A drone's leg is a tube of 20 mm outside and 18 mm bore that slides in a socket of 20.1 mm bore and 24 mm outside, and this catch keeps it from dropping out until a thumb presses it. It works through a 6.5 mm hole in the tube, centred 6.5 mm below the tube's upper end, and through a 6.5 mm wide slot in the socket, round which the surface is hollowed to 11 mm from the axis. It must return by itself, stay put in the tube without other parts, and let the slot's end push it in once it is well pressed; it works from −20 to +40 °C in wet and dust, and 1,200 a year are needed.

Spring and button can be one piece: a U that lies inside the tube, with a 6 mm button on one leg. Printed PA12 is tough enough to flex, and at 1,200 a year such a small part needs no mould. It is printed lying on its side, so bending runs along the layers and doesn't peel them apart.

The legs are 8 mm wide, 1.6 mm thick and 24 mm long from the button's axis to the bend. To clear the socket's bore, the tip moves in by 12.5 − 10.05 = 2.45 mm. Even if one leg did all the bending, the strain would be 1.5 × 1.6 × 2.45 / 24² = 1.0%, which the nylon survives many times. It bends further only when it is fitted: to pass the tube's bore, the tip moves in by 12.5 − 9 = 3.5 mm, and the strain is 1.5 × 1.6 × 3.5 / 24² = 1.5%, which the nylon takes too.

The U is 0.2 mm oversize on each side, so it presses on the bore and stays in place. This draws the button's tip in from 12.5 to 12.3 mm from the axis, so it stands 1.3 mm above the hollow, where a thumb finds it. Its last millimetre is domed: once the thumb has pushed it most of the way, the slot's end slides over the dome and does the rest.

The model, in CadQuery:

```python
"""Leg button. A springy U that lies in the tube, bend down; its domed button looks along y.

The origin is on the tube's axis at the hole's centre, 6.5 mm below the tube's upper end; z is up.
"""

import math
import cadquery as cq

LEG_BORE = 18
LEG_BUTTON_D = 6
LEG_SPRING = (8, 1.6, 24)
LEG_BUTTON_TIP = 12.5
LEG_BUTTON_DOME = 1
LEG_SPRING_Y = math.sqrt(LEG_BORE**2 - LEG_SPRING[0] ** 2) / 2 + 0.2  # the legs press on the bore

(wide, thick, long), r = LEG_SPRING, LEG_BUTTON_D / 2
top = r + 0.5
inner = LEG_SPRING_Y - thick
spring = (
    cq.Workplane("YZ")
    .moveTo(-LEG_SPRING_Y, top)
    .lineTo(-LEG_SPRING_Y, -long)
    .threePointArc((0, -long - LEG_SPRING_Y), (LEG_SPRING_Y, -long))
    .lineTo(LEG_SPRING_Y, top)
    .lineTo(inner, top)
    .lineTo(inner, -long)
    .threePointArc((0, -long - inner), (-inner, -long))
    .lineTo(-inner, top)
    .close()
    .extrude(wide / 2, both=True)
)

dome_r = (r**2 + LEG_BUTTON_DOME**2) / (2 * LEG_BUTTON_DOME)
dome_mid = (r / 2, LEG_BUTTON_TIP - dome_r + math.sqrt(dome_r**2 - (r / 2) ** 2))
button = (
    cq.Workplane("XY")
    .moveTo(0, LEG_BUTTON_TIP)
    .lineTo(0, LEG_SPRING_Y)
    .lineTo(r, LEG_SPRING_Y)
    .lineTo(r, LEG_BUTTON_TIP - LEG_BUTTON_DOME)
    .threePointArc(dome_mid, (0, LEG_BUTTON_TIP))
    .close()
    .revolve(360, (0, 0, 0), (0, 1, 0))
)

result = spring.union(button)
```
